This is the main frame of a garden hose reel cart, used outdoors; 30,000 a year. Datum: the floor midway between the axles, x rearward, y sideways, z up, in mm. The front drum bearing has a saddle for a 32 mm crosswise tube at x -275, z 407, with two upright 10 mm dowels at y ±37, and puts 250 N on it. Two uprights at x 265, y ±208 hold a 32 mm crossbar at z 407, which brings 200 N. At z 478 each upright's top takes a 29 mm spigot, 120 deep, for the push handle, which sees 150 N fore and aft at z 986. Four wheel sleeves with flat tops at z 140 sit underneath at x ±179, from y 191 to 239 on each side. A drum 416 across turns about z 453, from x -247 to 171, and must stay clear.

The frame needs a front hoop, two low rails and two rear uprights, and one bent tube gives all five without a joint. The saddle sets 32 mm outside. A 1.3 mm wall leaves a 29.4 bore for the 29 mm spigots.

S235 steel is enough. The handle's push makes 62 Nm in each side at rail height, or 67 MPa; the bearing makes about 39 MPa at the dowel holes. All six bends share an 80 mm radius, 2.5 diameters, so one bending tool does them all.

The dowel holes are 10.7, which leaves room for powder coat. Each upright has two 8 mm holes for plug welds to its spigot, 15 and 105 below the top. They are in a side wall, near the neutral axis when the handle is pushed. A 4 mm hole under each rail drains it.

The model, in OpenSCAD:

```openscad
// Base frame.

$fn = 96;
eps = 0.01;

TUBE_D = 32;
TUBE_WALL = 1.3;
TUBE_BEND = 80;
// centre lines
SIDE_Y = 208;
HOOP_X = -275;
POST_X = 265;
REEL_Z = 453;  // the drum's axis
SEAT_DROP = 30;  // how far the bearing seats lie below it
SEAM_Z = 478;
// in one side wall of each post, where a push on the handle only shears them
PLUG_WELD_D = 8;
PLUG_WELDS = [15, 105];  // this far below the seam, and dressed flush
DRAIN_D = 4;  // under both rails
WHEEL_R = 127;
AXLE_D = 20;
SLEEVE_WALL = 3;
FOOT_BOLT = 37;
SPACER_HOLE = 10.7;
RAIL_Z = WHEEL_R + (AXLE_D + TUBE_D) / 2 + SLEEVE_WALL;
SEAT_Z = REEL_Z - SEAT_DROP;
CROSS_Z = SEAT_Z - TUBE_D / 2;

function both_sides(corners) = concat(
    corners,
    [for (i = [len(corners) - 1 : -1 : 0]) [corners[i].x, -corners[i].y, corners[i].z]]
);

function unit(v) = v / norm(v);

FRAME_WAY = both_sides([
    [POST_X, -SIDE_Y, SEAM_Z],
    [POST_X, -SIDE_Y, RAIL_Z],
    [HOOP_X, -SIDE_Y, RAIL_Z],
    [HOOP_X, -SIDE_Y, CROSS_Z]
]);

// A round bar from p to q, cut short by trim_p and trim_q
module straight(p, q, r, trim_p, trim_q) {
    d = unit(q - p);
    translate(p)
        rotate([0, acos(d.z), atan2(d.y, d.x)])
            translate([0, 0, trim_p])
                cylinder(r = r, h = norm(q - p) - trim_p - trim_q);
}

// A quarter bend at the square corner p, between its neighbours
module bend(before, p, after, r) {
    a = unit(before - p);
    b = unit(after - p);
    n = cross(a, b);
    c = p + TUBE_BEND * (a + b);
    multmatrix([
        [-a.x, -b.x, n.x, c.x],
        [-a.y, -b.y, n.y, c.y],
        [-a.z, -b.z, n.z, c.z],
        [0, 0, 0, 1]
    ])
        rotate_extrude(angle = 90)
            translate([TUBE_BEND, 0])
                circle(r = r);
}

// A round bar along the way; its open ends run on by over
module sweep_way(way, r, over = 0) {
    last = len(way) - 1;
    for (i = [0 : last - 1])
        straight(way[i], way[i + 1], r,
                 i == 0 ? -over : TUBE_BEND - eps,
                 i == last - 1 ? -over : TUBE_BEND - eps);
    for (i = [1 : last - 1])
        bend(way[i - 1], way[i], way[i + 1], r);
}

module spacer_holes() {
    for (y = [-FOOT_BOLT, FOOT_BOLT])
        translate([HOOP_X, y, CROSS_Z])
            cylinder(d = SPACER_HOLE, h = 2 * TUBE_D, center = true);
}

module drains() {
    for (y = [-SIDE_Y, SIDE_Y])
        translate([0, y, RAIL_Z - TUBE_D])
            cylinder(d = DRAIN_D, h = TUBE_D);
}

module plug_welds() {
    for (y = [-SIDE_Y, SIDE_Y], down = PLUG_WELDS)
        translate([POST_X, y + TUBE_D / 2 + eps, SEAM_Z - down])
            rotate([90, 0, 0])
                cylinder(d = PLUG_WELD_D, h = PLUG_WELD_D + eps);
}

module frame() {
    difference() {
        sweep_way(FRAME_WAY, TUBE_D / 2);
        sweep_way(FRAME_WAY, TUBE_D / 2 - TUBE_WALL, over = eps);
        spacer_holes();
        drains();
        plug_welds();
    }
}

frame();
```
